Needed: the fourth of five reductions in a micro servo, a wheel and pinion in one, free on a fixed 0.86 mm steel pin. Heights are from the top of the gear below it on that pin.

- Driven by: 8 teeth, module 0.25, 20°, shift +0.28, tip 2.65 mm, height 0 to 1.66; reduction 2.875:1.
- Drives: a wheel of module 0.3, 20°, 18 teeth, shift +0.03, tip 5.96 mm, height 1.82 to 4.67; reduction 2.25:1.
- Both stand on one axis, 4.0 mm from the pin.
- Ceiling at 4.78. Side walls leave 6.4 mm across up to height 2.0, and 3.3 mm above that, open toward the driven wheel.
- Two other wheels turn under this one, with their tops at height 0.
- On the side away from the driven wheel, 4.15 mm from the pin, stand the hub of one of them (1.7 mm, height 0 to 0.96) and a fixed boss (1.8 mm, from 1.08 up).
- Torque: 30 mN·m for seconds at stall, about 10 lasting; about 325 rpm, both directions, greased.
- 300,000 pieces a year, at low cost and mass.

At stall the pinion passes up to 30 / 1.13 = 27 N before friction, the highest tooth load on this gear, so it gets the height: 3.06 mm of 8 teeth at module 0.3, against 1.5 mm for the 23-tooth wheel. The wheel is 6.3 mm over its tips, which just clears the walls, and the boss by 0.1 mm.

Acetal is moulded to size, light, and slides on steel. Its bore is 0.9 mm, for 0.04 mm of play. The pinion fills easily from the wheel: the way is about 4 mm, through a wall of 0.5 mm under the tooth roots. So the plastic enters through three 0.3 mm pin gates in the floor of the groove under the wheel, where their stubs rub on nothing and need no trimming.

A 1.5 mm hub, 0.1 mm proud, takes the thrust and keeps the wheel off the gear below it on the pin. The whole gear is 4.66 mm long and leaves 0.06 mm at each end. A ring groove 0.6 mm deep in the wheel's underside thins the section round the hub. The pinion's tips are chamfered so that the next wheel slides on.

The model, in CadQuery:

```python
"""Gear 4, pinion up. Its z = 0 is the underside of the hub, 0.06 above the brief's height 0.

DECK and the heights named _Z are from the servo's base, where the brief's height 0 lies at 13.22.
"""

import math
import cadquery as cq


class Teeth:
    def __init__(self, count, shift, tip_d):
        self.count, self.shift, self.tip_d = count, shift, tip_d


class Stage:
    def __init__(self, module, pressure_angle, centres, pinion, wheel):
        self.module, self.pressure_angle, self.centres = module, pressure_angle, centres
        self.pinion, self.wheel = pinion, wheel


DECK = 11.3  # floor of the gears, flush with the motor's face
END_PLAY = 0.06  # at each of the three thrust faces on a shaft
LEAD_IN = 0.1
POINT = 0.15
CENTRES = 4.0
ROOT_ROOM = 0.05
COARSE = Stage(0.25, 20, CENTRES, Teeth(8, 0.28, 2.65), Teeth(23, 0.1, 6.3))
FINAL = Stage(0.3, 20, CENTRES, Teeth(8, 0.18, 3.16), Teeth(18, 0.03, 5.96))
ROOT_FILLET = 0.4  # its height, in modules
CEILING_Z = 18.0
BORE_D = 0.9
HUB_D = 1.5
HUB_H = 0.1
GEAR_2_FACE = 0.8
GEAR_3_FACE = 0.8
GEAR_4_FACE = 1.5
STEP = END_PLAY + HUB_H  # from one wheel to the next above it
GEAR_2_Z = DECK + END_PLAY
GEAR_3_Z = GEAR_2_Z + GEAR_2_FACE + STEP
GEAR_4_Z = GEAR_3_Z + GEAR_3_FACE + STEP
TOP_THRUST = CEILING_Z - END_PLAY
CORING_OD = 3.4
CORING_ID = 2.0
GEAR_4_CORING = 0.6


def polar(radius, angle):
    return radius * math.cos(angle), radius * math.sin(angle)


def toothed(stage, teeth, mate, phase):
    """Involute outline, deep enough for the mate's tips; phase is the place of the first tooth, in pitches from the X axis."""
    alpha, pitch = math.radians(stage.pressure_angle), 2 * math.pi / teeth.count
    base = stage.module * teeth.count / 2 * math.cos(alpha)
    tip, root = teeth.tip_d / 2, stage.centres - mate.tip_d / 2 - ROOT_ROOM

    def half(radius):
        roll = math.acos(min(base / radius, 1))
        return (math.pi / 2 + 2 * teeth.shift * math.tan(alpha)) / teeth.count + math.tan(alpha) - alpha - math.tan(roll) + roll

    start = max(base, root + ROOT_FILLET * stage.module)
    radii = [start + (tip - start) * (k / 4) ** 1.5 for k in range(5)]
    fillet = [(root, pitch / 2), (root, half(start)), (start, half(start))]
    outline = cq.Workplane("XY")
    for k in range(teeth.count):
        at = (k + phase) * pitch
        outline = (
            outline
            .bezier([polar(r, at - a) for r, a in fillet])
            .spline([polar(r, at - half(r)) for r in radii])
            .threePointArc(polar(tip, at), polar(tip, at + half(tip)))
            .spline([polar(r, at + half(r)) for r in reversed(radii)])
            .bezier([polar(r, at + a) for r, a in reversed(fillet)])
        )
    return outline.close()


def pinion_outline(stage):
    return toothed(stage, stage.pinion, stage.wheel, 0)


def wheel_outline(stage):
    return toothed(stage, stage.wheel, stage.pinion, 0.5)


def pinion_teeth(stage, face):
    """Chamfered at their free end, so that they slide into mesh."""
    tip = stage.pinion.tip_d / 2 - POINT
    cone = cq.Workplane(obj=cq.Solid.makeCone(tip + face, tip, face))
    return pinion_outline(stage).extrude(face).intersect(cone)


def compound_gear(wheel, face, pinion, pinion_face):
    """Thrust hub, wheel and pinion, one above the other."""
    return (
        cq.Workplane("XY")
        .circle(HUB_D / 2)
        .extrude(HUB_H)
        .union(wheel_outline(wheel).extrude(face).translate((0, 0, HUB_H)))
        .union(pinion_teeth(pinion, pinion_face).translate((0, 0, HUB_H + face)))
        .faces("<Z")
        .workplane(origin=(0, 0, 0))
        .cskHole(BORE_D, BORE_D + 2 * LEAD_IN, 90)
    )


solid = compound_gear(COARSE, GEAR_4_FACE, FINAL, TOP_THRUST - GEAR_4_Z - HUB_H - GEAR_4_FACE)
coring = cq.Workplane("XY").circle(CORING_OD / 2).circle(CORING_ID / 2).extrude(HUB_H + GEAR_4_CORING)

result = solid.cut(coring)
```
